Two long slots in a machine's deck are closed by pleated bellows that slide in pairs of channel guides. Design the stand that holds both guides of a pair at one end; 160 a year.

Heights are from the floor plate, sideways sizes from the slot's middle.
- Guides: channels 24 mm high and 15 mm deep with 2 mm walls, open toward each other. Their webs' inner faces are 73 mm apart and their mid-height is at 151 mm.
- Bellows: the fixed end has a tab with two M4 screws at ±6 mm, height 133 mm.
- Floor: 8 mm plate, fastened from below.

The stand must end flush with the guides and use little of their length, since the bellows fold up against it. Allow 10 N of pull from the bellows along the slot.

Everything lies in one plane across the slot, so the stand is a flat T, milled from 8 mm 6061 plate. Its head is 73 mm wide and 19.8 mm high. It fills the 20 mm inside the channels with 0.2 mm of play, and so sets both their spacing and their height.

Each guide is held by one M3 screw into the head's edge. The stand at the other end keeps the channel from turning about it; the head alone, 8 mm long with 0.2 mm of play, would let it tilt by about 1.5°.

The stem is 36 mm wide. Two M4 threads in its foot, 22 mm apart, take screws from below, with 2 mm of metal on each side of the thread. Ten newtons at 133 mm bend the stem F L³ / 3EI = 0.07 mm, which a bellows does not notice.

The bellows' two threads go right through, so the stand can face either way and one part serves all four places. Fillets of 4.5 mm join stem and head.

CAD program (CadQuery, mm):

```python
"""Guide stand. Its head fills the ends of a pair of guides, and the bellows end on it.

It is drawn lying down: x is measured from the slot's middle, y is the height above the floor plate, and z runs along the slot
from the middle of the plate's thickness. So UP points along the slot, and FRONT points down to the floor.
DECK, GUIDE_TOP, GUIDE_Z and BELLOWS_SCREW_Z are heights from the ground; FLOOR is the floor plate's top.
"""

import cadquery as cq

UP = (0, 0, 1)
FRONT = (0, -1, 0)
SIDES = (-1, 1)
PITCH = {3: 0.5, 4: 0.7, 5: 0.8, 6: 1, 12: 1.75}
TAP_DRILL = {3: 2.5, 4: 3.3, 5: 4.2, 6: 5, 12: 10.2}
DECK = 194
FOOT_H = 25
FLOOR_T = 8
FLOOR = FOOT_H + FLOOR_T
SLOT_W = 47
GUIDE_H = 24
GUIDE_FLANGE = 15
GUIDE_WALL = 2
GUIDE_TOP = DECK + 2
GUIDE_SPAN = SLOT_W + 2 * (GUIDE_FLANGE - GUIDE_WALL)  # between the webs of a pair
GUIDE_Z = GUIDE_TOP - GUIDE_H / 2
STAND_T, STAND_STEM, STAND_SCREW = 8, 36, 11
BELLOWS_SCREW, BELLOWS_SCREW_Z = 6, 166


def span(size, middle=0):
    return middle - size / 2, middle + size / 2


def tapped(body, size, plane, points, depth):
    """Blind tapped holes from a face, with the tap drill running on below the thread."""
    return (
        body.copyWorkplane(cq.Workplane(plane))
        .pushPoints(points)
        .cboreHole(TAP_DRILL[size], size, depth, depth + 3 * PITCH[size])
    )


head = span(GUIDE_H - 2 * GUIDE_WALL - 0.2, GUIDE_Z - FLOOR)
stem = cq.Workplane("XY").center(0, head[0] / 2).rect(STAND_STEM, head[0]).extrude(STAND_T / 2, both=True)
stand = (
    cq.Workplane("XY")
    .center(0, sum(head) / 2)
    .rect(GUIDE_SPAN, head[1] - head[0])
    .extrude(STAND_T / 2, both=True)
    .edges("|Z")
    .fillet(1)
    .union(stem)
)
stand = (
    stand.edges("|Z")
    .edges(cq.selectors.BoxSelector((-STAND_STEM / 2 - 1, head[0] - 1, -1), (STAND_STEM / 2 + 1, head[0] + 1, 1)))
    .fillet(4.5)
)
stand = (
    stand.copyWorkplane(cq.Workplane(cq.Plane((0, 0, STAND_T / 2), (1, 0, 0), UP)))
    .pushPoints([(s * BELLOWS_SCREW, BELLOWS_SCREW_Z - FLOOR) for s in SIDES])
    .hole(4)
)
stand = tapped(stand, 4, cq.Plane((0, 0, 0), (1, 0, 0), FRONT), [(s * STAND_SCREW, 0) for s in SIDES], 10)
for s in SIDES:
    side = cq.Plane((s * GUIDE_SPAN / 2, GUIDE_Z - FLOOR, 0), (0, 1, 0), (s, 0, 0))
    stand = tapped(stand, 3, side, [(0, 0)], 8)

result = stand
```
